A robot's upper body turns on a waist drive. This part joins the drive to the chest frame.

The drive's output face lies at z 0 on the waist axis; x runs sideways, y to the rear.

- Drive output: a 60 mm hub that should enter by 1.5 mm, with six M6 threads on a 46 mm circle, the first 30° from the x axis, and a 5 mm dowel at x 23. Cables rise through the middle within a 20 mm circle.
- Frame: two upright side plates, 12 mm thick and 72 mm deep, with outer faces at x ±118. Their feet can be cut to suit.
- Four posts for a light cover hang below at x ±50, y ±47, with M4 threads.
- Two plastic chest shells meet at y 0. Their floors touch at z −1.5, 20 mm from that line, and rise beyond it by 1.2°. They are held from below by M4 screws at x ±112, y ±14. An opening in the floors round the waist axis, 140 mm along x and 124 mm along y, lets drive and posts through.
- Loads: 310 N m of tilting with the body bent level and both arms out, and 229 N m of turning.
- 200 a year.

Each side plate hands over half the tilting moment, 155 N m, which twists the plate on its way to the hub. I make it 12 mm thick. The weakest place is beside the side plates, about 81 mm wide and 11 mm thick: 3 × 155,000/(81 × 11²) = 47 MPa, comfortable for 6061-T6.

The plate is widest, 114 mm, around the hub and cover posts, and tapers to 72 mm at the frame. A recess 1.5 mm deep centres the hub and leaves 10.5 mm under the screw heads.

The cable bore is 22 mm wide, like the drive's own tube, and both its edges are rounded by 1 mm. The cables fill a 20 mm circle, so a 20 mm bore would leave them no room, and sharp edges could chafe them as the waist turns. At 22 mm they have 1 mm all round.

Three M5 screws hold each side plate from below. Their heads are sunk 6.5 mm, so the shells' floors can lie flat over them. At the four corners the underside is relieved by 1 mm, because the floors rise there; without that they would bear at the corners and not near their joint.

All this is open to a cutter from two sides, so the plate is milled in two holdings and anodised.

The model, in CadQuery:

```python
"""Chest foot plate. Here z counts from the robot's hip axis, and the drive's output face lies at z = 259."""

import cadquery as cq

WAIST_Z = 259
CLEARANCE = {4: 4.5, 5: 5.5, 6: 6.6}
CAP_HEAD = {5: 8.5}  # ISO 4762
HUB_D = 60
HUB = (46, 6, 6)  # bolt circle, screw, holes of the output
DOWEL_D = 5
CONE_POST = (50, 47)
CHEST_WALL = 2.5
CHEST_OPENING = (140, 124)
CHEST_LAND = 20
CHEST_RELIEF = 1
CHEST_BOTTOM = 255
FRAME_X = 118
FRAME_T = 12
FRAME_END = 36
WAIST_BORE = (22, 1)  # for the cables: diameter, and radius of its edges
FRAME_FOOT_Z = CHEST_BOTTOM + CHEST_WALL + FRAME_T
FRAME_SCREWS, FRAME_SINK, SHELL_SCREW = (-28, 0, 28), 6.5, (112, 14)

FRAME_POINTS = [(side * (FRAME_X - FRAME_T / 2), y) for y in FRAME_SCREWS for side in (1, -1)]
FOOT_RELIEFS = ((2 * (CHEST_OPENING[0] / 2 + 26), 2 * CHEST_LAND + 50), 60, 50, 8)  # spacing, length, width, corner radius

bottom = FRAME_FOOT_Z - FRAME_T
under = cq.Workplane(cq.Plane(origin=(0, 0, bottom), xDir=(1, 0, 0), normal=(0, 0, -1)))

x, y = CONE_POST[0] + 12, CONE_POST[1] + 10
shape = [
    (x, -y), (FRAME_X, -FRAME_END), (FRAME_X, FRAME_END), (x, y),
    (-x, y), (-FRAME_X, FRAME_END), (-FRAME_X, -FRAME_END), (-x, -y),
]
plate = (
    cq.Workplane("XY", origin=(0, 0, bottom))
    .polyline(shape).close()
    .extrude(FRAME_T)
    .edges("|Z and (>X or <X)").fillet(14)
    .edges("|Z and (>Y or <Y)").fillet(12)
)

# Both edges of the bore are rounded, so that they don't chafe the cables.
plate = (
    plate.copyWorkplane(under)
    .circle(HUB_D / 2).cutBlind(-(WAIST_Z - bottom))
    .copyWorkplane(under)
    .hole(WAIST_BORE[0])
    .edges(cq.selectors.RadiusNthSelector(0)).fillet(WAIST_BORE[1])
)

reliefs = (
    cq.Workplane("XY", origin=(0, 0, bottom))
    .rarray(*FOOT_RELIEFS[0], 2, 2)
    .rect(FOOT_RELIEFS[1], FOOT_RELIEFS[2])
    .extrude(CHEST_RELIEF)
    .edges("|Z").fillet(FOOT_RELIEFS[3])
)

result = (
    plate.cut(reliefs)
    .copyWorkplane(under)
    .polarArray(HUB[0] / 2, 180 / HUB[2], 360, HUB[2]).hole(CLEARANCE[HUB[1]])
    .pushPoints([(HUB[0] / 2, 0)]).hole(DOWEL_D)
    .pushPoints(FRAME_POINTS).cboreHole(CLEARANCE[5], CAP_HEAD[5] + 1, FRAME_SINK)
    .rarray(2 * CONE_POST[0], 2 * CONE_POST[1], 2, 2).hole(CLEARANCE[4])
    .rarray(2 * SHELL_SCREW[0], 2 * SHELL_SCREW[1], 2, 2).hole(4)
)
```
